Behind each digit's base joint a small servo is held 12 mm off the joint's flange, and this part fills that distance. The flange, 21 mm square, has a recess 19 mm across and 1.4 mm deep, and two M2 x 12 screws that come through its 7.5 mm thickness. The servo has a 20.4 mm square flange 4.5 mm thick, a 17 mm pilot, and two M2 x 8 screws from behind. Both pairs lie on a 24 mm circle, on opposite diagonals. The servo is centred by the flange's own bore farther forward, so nothing here may fight that. Peak reaction torque is 0.9 N m. A 6 x 12 mm solder strip and a wire plug are bonded to its outside. The flange's tab is dowelled to the front of a bracket, whose top runs under this part, 10.5 mm below the servo's axis. Thirty a year.

A block 21 mm wide, 20.8 mm high and 12 mm long matches the flange on all sides but the underside, and gives flat sides for the solder strip and the plug. It is milled from 6061: outline, spigot, bore and the flange screws' threads from the front, then faced and tapped for the servo's screws from the back.

A spigot 1.2 mm long, with 0.02 mm of radial play, centres the block in the flange's recess and stops short of its floor. The 17.2 mm bore stands 0.1 mm clear of the servo all round, because two tight bores in line would over-constrain it.

The torque puts 0.9 / (2 x 0.012) = 37.5 N on each of the servo's screws, little for M2. The screws enter by 4.5 mm at the front and 3.5 mm at the back, in threads 5.3 mm deep. Their tap drill runs right through, so chips clear. The sides are 1.9 mm thick at the bore.

A full square's underside would lie 10.5 mm below the axis, with no gap to the bracket's top. The tab's dowel has only 0.01 mm of radial play, so a block that comes out slightly low would keep the tab from going onto it. The underside is therefore raised by 0.2 mm, to 10.3 mm from the axis; that leaves 1.7 mm at the bore there.

The model, in CadQuery:

```python
"""Actuator housing. Z = 0 is the back face, where the servo's flange lies; Z points forward to the joint's flange, and -Y is the underside."""

import cadquery as cq

PITCH_OF = {1.6: 0.35, 2: 0.4, 2.5: 0.45, 3: 0.5, 4: 0.7, 5: 0.8}
LEAD_IN = 0.3
SLIP = 0.02
FRAME = 21
FRAME_CORNER = 1
FLANGE_BACK = 19
HOUSING_BACK = 31
HOUSING_BORE = 17.2
FRAME_SCREWS = 8.5
HOUSING_TAP = 5.3
HOUSING_GAP = 0.2  # from the underside to the bracket's top, so that the tab's dowel alone sets the height
SPIGOT_D = 19
SPIGOT_L = 1.2

FRAME_HOLES = [(s * FRAME_SCREWS, s * FRAME_SCREWS) for s in (-1, 1)]  # the actuator's screws; the flange's take the other diagonal
FLANGE_HOLES = [(-x, y) for x, y in FRAME_HOLES]


def frame_outline(foot, corner, cut=FRAME_CORNER):
    h, c = FRAME / 2, FRAME_CORNER
    return [(-h + corner, -foot), (h - corner, -foot), (h, corner - foot), (h, h - cut), (h - cut, h), (c - h, h), (-h, h - c), (-h, corner - foot)]


length = HOUSING_BACK - FLANGE_BACK
back = cq.Workplane("XY")
front = cq.Workplane("XY", origin=(0, 0, length))

# Frame and spigot
part = (
    back.polyline(frame_outline(FRAME / 2 - HOUSING_GAP, FRAME_CORNER))
    .close()
    .extrude(length)
    .copyWorkplane(front)
    .circle(SPIGOT_D / 2 - SLIP)
    .extrude(SPIGOT_L)
    .faces(">Z")
    .edges()
    .chamfer(LEAD_IN)
)

# Bore, with a lead-in at the back
part = (
    part.copyWorkplane(back)
    .circle(HOUSING_BORE / 2)
    .cutThruAll()
    .faces("<Z")
    .edges("%CIRCLE")
    .chamfer(LEAD_IN)
)

# Blind threads from either end, each with its tap drill's hole right through
part = (
    part.copyWorkplane(back)
    .pushPoints(FLANGE_HOLES + FRAME_HOLES)
    .circle((2 - PITCH_OF[2]) / 2)
    .cutThruAll()
    .copyWorkplane(front)
    .pushPoints(FLANGE_HOLES)
    .circle(2 / 2)
    .cutBlind(-HOUSING_TAP)
    .copyWorkplane(back)
    .pushPoints(FRAME_HOLES)
    .circle(2 / 2)
    .cutBlind(HOUSING_TAP)
)

result = part
```
